- Tells the controller of a swinging arm when the arm is at home, by entering an optical fork.
- Turns with the arm's spindle: 80 degrees anticlockwise from home, and 2 degrees beyond each end.
- Datum: spindle axis, at the underside of the drive pulley; z up.
- Spindle: 17 mm, with a flat 7.5 mm from the axis. A nut, 24 mm across flats, clamps the flag up against the pulley.
- Pulley: 68 mm across.
- Fork: fixed, pointing down, 30 degrees clockwise of the flat when the arm is home, seen from above. Its slot runs from radius 39.5 to 44.5, is open at z = 3 and closed at z = 12.
- Dry and indoors; 40 a year.

The fork hangs beside the pulley with its mouth down, so the flag must pass under the pulley and turn up outside it. One strip of 1 mm aluminium sheet does that, laser-cut, bent once and left bare.

The hub is a 28 mm ring, wide enough for the whole nut. Its 17.2 mm hole has a flat that sits on the spindle's, so the flag can't turn with the nut as it is tightened, and the vane comes out at the right angle.

An 8 mm wide arm runs out to the vane at radius 41.5 to 42.5, in the middle of the slot with 2 mm free on each side. The vane stands 11 mm high over the strip's underside. That puts 7 mm of it in the slot and leaves 2 mm to the slot's end.

The part in CadQuery (millimetres):

```python
"""Swing flag. Here z = 0 is the flag's underside, 1 mm below the pulley's."""

import cadquery as cq

FLAG_FLAT = 7.5  # keys the home flag
SWING_HOME, SWING_FLAG_R, FLAG_T = -120, 42, 1

inner = SWING_FLAG_R - FLAG_T / 2

side = (
    cq.Workplane("XZ")
    .moveTo(10, 0)
    .lineTo(inner - FLAG_T, 0)
    .tangentArcPoint((inner + FLAG_T, 2 * FLAG_T), relative=False)
    .lineTo(inner + FLAG_T, 11)
    .lineTo(inner, 11)
    .lineTo(inner, 2 * FLAG_T)
    .tangentArcPoint((inner - FLAG_T, FLAG_T), relative=False)
    .lineTo(10, FLAG_T)
    .close()
    .extrude(4, both=True)
)

sleeve = cq.Workplane("XY").circle(28 / 2).circle(17.2 / 2).extrude(FLAG_T)

# keyed on the spindle's flat
key = (
    cq.Workplane("XY")
    .box(12, 10 - FLAG_FLAT - 0.05, FLAG_T, centered=(True, False, False))
    .translate((0, -10, 0))
    .rotate((0, 0, 0), (0, 0, 1), -SWING_HOME)
)

result = side.union(sleeve).union(key)
```
